The lifting arm of a glass lifter swings through 90° on a steel pin, and each of its two side plates needs a bearing there. The pin is 21.94 mm in diameter. The plate is 20 mm thick, bored 25 mm, with a flat face at least 50 mm across round the bore. The tilting base lies 4 mm from the plate's inner face, and 2 mm of that gap is taken by shim washers of 22 × 32 mm. The bearing must also keep the plate from rubbing on those shims. At full load it carries 27 kN standing still; it turns slowly, and only when nearly relieved. Expect rain and site dust. We need 120 a year.

The load is high but static, and the movement is slow, so a plain bush does the work. Over the 22 mm pin and 20 mm of plate, 27 kN gives 61 MPa, which I put on phosphor bronze. The wall is 1.5 mm, as the pin and plate bore leave.

A flange takes the side rubbing. At 1.7 mm thick it leaves 0.3 mm beside the 2 mm of shims, and at 34 mm across it covers their full 32 mm face.

I turn it from bronze tube, with seat and bore in one chucking so that they run true. The seat is 25.06 mm for a press fit. Pressing closes the bore, so I make that 22.06 mm and let it come down to size. A 1 mm lead at the free end starts the bush straight, and both ends of the bore are chamfered for the pin.

Phosphor bronze must not run dry, and the bush has no groove or hole to feed it. Bore and flange are therefore coated with water-resistant grease before the pin goes in, and cleaned and greased again at each yearly inspection, with the pin drawn.

CAD program (FreeCAD, mm):

```python
"""Tilt bush."""

import FreeCAD as App
import Part
from FreeCAD import Vector

BREAK = 0.5  # lead-in chamfer of bores and pins
BUSH_FIT = 0.06
TILT_PIN_D = 22
CHEEK_T = 20  # thickness of the arm's side plate
TILT_BUSH_D, TILT_BUSH_FLANGE, TILT_BUSH_FLANGE_T = 25, 34, 1.7


def turned(profile):
    """The half section of a round piece, from (diameter, z)."""
    points = [Vector(d / 2, 0, z) for d, z in profile]
    return Part.Face(Part.makePolygon(points + points[:1]))


def bush_profile(bore, seat, length, flange, flange_t):
    """A flanged bush, its flange below z = 0: the outside from the free end down, then the bore back up."""
    d, bore = seat + BUSH_FIT, bore + BUSH_FIT  # pressing in closes the bore to its size
    return [(d - BREAK, length), (d, length - 1), (d, 0), (flange, 0), (flange, -flange_t),
            (bore + 2 * BREAK, -flange_t), (bore, BREAK - flange_t), (bore, length - BREAK), (bore + 2 * BREAK, length)]


TILT_BUSH = bush_profile(TILT_PIN_D, TILT_BUSH_D, CHEEK_T, TILT_BUSH_FLANGE, TILT_BUSH_FLANGE_T)

result = turned(TILT_BUSH).revolve(Vector(0, 0, 0), Vector(0, 0, 1), 360)
Part.show(result)
```
